Lithium cells in a children's robot must be shut away behind screws. Design the open-topped box that holds them, 20,000 a year; a separate lid closes it and hangs the pack from the robot.

Origin is the middle of the rim, y rearward. Inside go two pouch cells of 34 × 51.5 × 8 mm, stacked, with a 0.5 mm sensor on top and room to swell. Behind them lies a charger board of 44.2 × 13.4 × 1.2 mm with two locating holes of 2 mm. On its left end is a micro USB socket, 7.5 × 2.7 mm, for a plug grip of 10.6 × 8.5 mm; 8.4 mm ahead of the socket's middle, a 2 mm light pipe for the indicator lamp is pressed into the wall. On its right end is a slide switch whose 2 mm knob travels 2 mm. A pair of 1.4 mm wires leaves on the left.

The lid's hanging screws, with 5.5 mm heads, are driven from below at (0, ±39). A tongue on the lid reaches 11.85 mm down in the right wall, to just above the switch's knob, and two posts on the lid hold the charger board down. A beam crosses 42 mm behind the origin.

With lithium inside, I choose a flame-retardant ABS, moulded with 1.6 mm walls and 1° of draft. The box is 82 × 49 × 20 mm. Above the 1.6 mm floor the cells take 16 mm, which leaves 2.4 mm under the lid, or 1.9 over the sensor, for swelling.

Both ends are recessed by 5.7 mm over 26 mm, so a screwdriver reaches the hanging screws from below without entering the box. The corners beside the recesses are filled and take four tapping screws for the lid, in pilots 10 mm deep. Left solid below its pilot, each corner would be about 5.6 mm thick, 3.5 times the walls, so it would sink and slow the moulding. Each corner therefore has a blind hole of 3 mm, 8 mm deep, up from the underside in line with the pilot. It leaves walls of 1 to 1.8 mm round it, and 2 mm stays between the two.

Two pegs hold the charger board 1.8 mm off the floor. In the left wall the USB window is only 7.6 × 2.6 mm, so the socket's shell closes it. The wall round it is thinned to 0.8 mm to let the plug's grip come close. One slide in the mould forms this window and the lamp's hole. The switch's slot and the wire notch are open at the rim, so they need no slide and the parts drop in from above. The lid's tongue then shuts the slot above the knob.

The part in CadQuery (millimetres):

```python
"""Battery box."""

import math
import cadquery as cq

TAPPING_PILOT = 1.7
DRAFT = 1
BORE_DRAFT = 0.6
USB_SOCKET, USB_ROOM = (5.4, 7.5, 2.7), (11.5, 9.2)  # micro USB, and the room for its largest grip, 10.6 x 8.5
BOX_L, BOX_W, BOX_H, BOX_WALL, BOX_R, BOX_RECESS = 82, 49, 20, 1.6, 4, (26, 5.7)
BOX_SCREWS = (42, 75)
BOX_BOSS_D = 4.6
BOX_PILOT = 10
BOX_CORE = (3, 8)  # diameter and depth of the blind holes under the pilots, which keep the corners from sinking
CHARGER, CHARGER_AT, CHARGER_Z, CHARGER_PEGS, PEG_D = (44.2, 13.4, 1.2), (0, 26.4), -16.6, [(-13, 4.6), (13, -4.6)], 1.8
CHARGER_TOP_Z = CHARGER_Z + CHARGER[2]
BOX_PORT, BOX_PORT_WALL = (7.6, 2.6), 0.8  # the wall is thinned under the plug's grip
BOX_PORT_Z = CHARGER_TOP_Z + USB_SOCKET[2] / 2
LAMP_D = 2
LAMP_Y = 18
PACK_SWITCH = (4.4, 8.6, 4.7)
PACK_KNOB = (4, 2, 2)
PACK_TRAVEL = 2
KNOB_PLAY = 0.2
BOX_LEAD = (14, 3.1, 1.2)  # place, width, depth: the lid pinches the lead's insulation


def box_plan(inset):
    wide, deep = BOX_RECESS
    recess = cq.Sketch().rect(wide + 2 * inset, 2 * (deep + inset)).vertices().fillet(1.5 + inset).reset()
    return (
        cq.Sketch()
        .rect(BOX_W - 2 * inset, BOX_L - 2 * inset)
        .vertices()
        .fillet(BOX_R - inset)
        .reset()
        .push([(0, -BOX_L / 2), (0, BOX_L / 2)])
        .face(recess, mode="s")
        .reset()
        .clean()
        .faces()
        .val()
        .outerWire()
    )


def spline_corner(edge):
    """The edge as a spline, if it is a corner on the right or in the front recess."""
    center = edge.Center()
    if edge.geomType() == "CIRCLE" and 2.5 * center.x > center.y:
        return edge.transformGeometry(cq.Matrix())
    return edge


def box_prism(inset, depth, spline_corners=False):
    top = box_plan(inset)
    bottom = box_plan(inset + depth * math.tan(math.radians(DRAFT))).moved(cq.Location((0, 0, -depth)))
    if spline_corners:
        top = cq.Wire.assembleEdges([spline_corner(edge) for edge in top.Edges()])
        bottom = cq.Wire.assembleEdges(bottom.Edges())
    return cq.Workplane(obj=cq.Solid.makeLoft([top, bottom], True)).clean()


def box_side(z):
    """Where the outside of a side wall lies at height z."""
    return BOX_W / 2 + z * math.tan(math.radians(DRAFT))


def box_ports(reach):
    """Openings in the left wall: the charging socket's window in its recess, and the lamp's hole."""
    inside = box_side(BOX_PORT_Z) - BOX_WALL
    recess = (
        cq.Workplane("YZ", origin=(inside + BOX_PORT_WALL, 0, BOX_PORT_Z))
        .moveTo(CHARGER_AT[1], 0)
        .rect(USB_ROOM[0] - 2 * 1.5, USB_ROOM[1] - 2 * 1.5)
        .offset2D(1.5)
        .extrude(reach)
    )
    openings = (
        cq.Workplane("YZ", origin=(inside - 0.3, 0, BOX_PORT_Z))
        .moveTo(CHARGER_AT[1], 0)
        .rect(BOX_PORT[0] - 2 * 0.6, BOX_PORT[1] - 2 * 0.6)
        .offset2D(0.6)
        .moveTo(LAMP_Y, 0)
        .circle(LAMP_D / 2)
        .extrude(reach)
    )
    return recess.union(openings)


def knob_slot(z, play):
    """Width, at height z, of the slot in the right wall down which the switch's knob comes."""
    floor = CHARGER_TOP_Z + (PACK_SWITCH[2] - PACK_KNOB[2]) / 2
    return PACK_KNOB[1] + PACK_TRAVEL + 2 * (KNOB_PLAY - play + (z - floor) * math.tan(math.radians(DRAFT)))


def box_knob_slot():
    sections = [
        cq.Workplane("XY", origin=(-box_side(z), CHARGER_AT[1], z)).rect(4 * BOX_WALL, knob_slot(z, 0)).val()
        for z in (CHARGER_TOP_Z + (PACK_SWITCH[2] - PACK_KNOB[2]) / 2 - KNOB_PLAY, 0)
    ]
    return cq.Workplane(obj=cq.Solid.makeLoft(sections))


def box_lead_notch():
    y, wide, deep = BOX_LEAD
    return cq.Workplane("XY", origin=(BOX_W / 2, y, -deep)).box(4 * BOX_WALL, wide, deep, centered=(True, True, False))


def screw_cones(cone):
    return cq.Workplane("XY").rarray(*BOX_SCREWS, 2, 2).eachpoint(lambda loc: cone.moved(loc))


floor = BOX_WALL - BOX_H
bosses = (  # they fill the corners
    cq.Workplane("XY")
    .rarray(BOX_SCREWS[0] + BOX_BOSS_D, BOX_SCREWS[1] + BOX_BOSS_D, 2, 2)
    .rect(BOX_BOSS_D, BOX_BOSS_D)
    .offset2D(BOX_BOSS_D / 2)
    .extrude(floor - 1, taper=-BORE_DRAFT)
)
room = box_prism(BOX_WALL, -floor).cut(bosses).faces("<Z").edges().fillet(0.5)
pilots = screw_cones(
    cq.Solid.makeCone(TAPPING_PILOT / 2 - 0.05, TAPPING_PILOT / 2 + 0.05, BOX_PILOT, cq.Vector(0, 0, -BOX_PILOT))
)
cores = screw_cones(
    cq.Solid.makeCone(BOX_CORE[0] / 2 + 0.05, BOX_CORE[0] / 2 - 0.05, BOX_CORE[1], cq.Vector(0, 0, -BOX_H))
)
pegs = (
    cq.Workplane("XY", origin=(*CHARGER_AT, floor))
    .pushPoints(CHARGER_PEGS)
    .circle(PEG_D)
    .extrude(CHARGER_Z - floor)
    .pushPoints(CHARGER_PEGS)
    .circle(PEG_D / 2)
    .extrude(CHARGER_Z - floor + CHARGER[2] - 0.1)
)
box = (
    box_prism(0, BOX_H, spline_corners=True)
    .faces("<Z")
    .edges()
    .chamfer(0.6)
    .cut(room)
    .cut(pilots)
    .cut(cores)
    .union(pegs)
    .cut(box_ports(4))
    .cut(box_knob_slot())
    .cut(box_lead_notch())
)

result = box
```
